An expanding mandrel carries steel coils on four segments, each standing on pinned links. Four lugs on a fixed hub hold the rear links. Radii are from the spindle's axis, and y runs rearward from the hub's front face.

- The hub has a flat for each lug at radius 88 mm, 37.7 mm wide and 140 mm long.
- The link pin, 19.95 mm thick, crosses the lug at radius 118, y 90, and turns in it.
- A link runs on each side of the lug. Their inner faces are 35.4 mm apart, and their ends have an 18 mm radius round the pin.
- With the mandrel closed, the segment's rib comes down to radius 147.
- Worst load: a 3 t coil of 450 mm bore resting on one segment. The pin then pushes the lug inward with 14.7 kN and rearward with 28.0 kN.
- 480 lugs a year.

A lug with flat sides and one cross hole needs no more than bright flat bar. S355 bar of 50 x 35 mm is sawn to 120 mm and reamed once, which suits 480 a year.

The 35 mm thickness fits between the links with 0.2 mm on each side. It also spreads the pin's 31.6 kN to 31,600/(20 x 35) = 45 MPa.

The hole is 20 mm, so the pin has 0.05 mm to turn in. It lies 30 mm above the flat, and the links' ends pass 12 mm over it, clear of the weld.

Only 10 mm of steel stands outside the hole. That is enough because the coil pushes the pin inward, and it leaves 9 mm under the closed rib.

The load also tips the lug rearward, hence the long foot. The moment is 28.0 x 30 + 14.7 x 25 = 1,210 N m, which with the direct push gives about 18 MPa over 120 x 35 mm. The hub's flat extends past both ends, leaving room to weld all round.

The part in build123d (millimetres):

```python
"""Hub lug. x is the radius from the spindle's axis, and the hub's front face is at y = 45."""

from build123d import *

HUB_Y0, HUB_Y1 = 45, 185
LUG_W = 35
LUG_H = 50
LINK_PIN_D = 20
PIN_R = 118
STATIONS = {"front": (-297, 1), "middle": (-90, 1), "rear": (135, -1)}  # y of the inner pin, and the way its links lean
CUT = Mode.SUBTRACT


def pierce(d, places):
    """Round holes in a sketch."""
    with Locations(*places):
        Circle(d / 2, mode=CUT)


LUG_SEAT = 88
r = LUG_SEAT
height = LUG_H
y0 = HUB_Y0 + 5
y1 = HUB_Y1 - 15
pins = [(PIN_R, STATIONS["rear"][0])]

with BuildPart() as bar:
    with BuildSketch():
        with Locations((r, y0)):
            Rectangle(height, y1 - y0, align=Align.MIN)
        pierce(LINK_PIN_D, pins)
    extrude(amount=LUG_W / 2, both=True)

result = bar.part
```
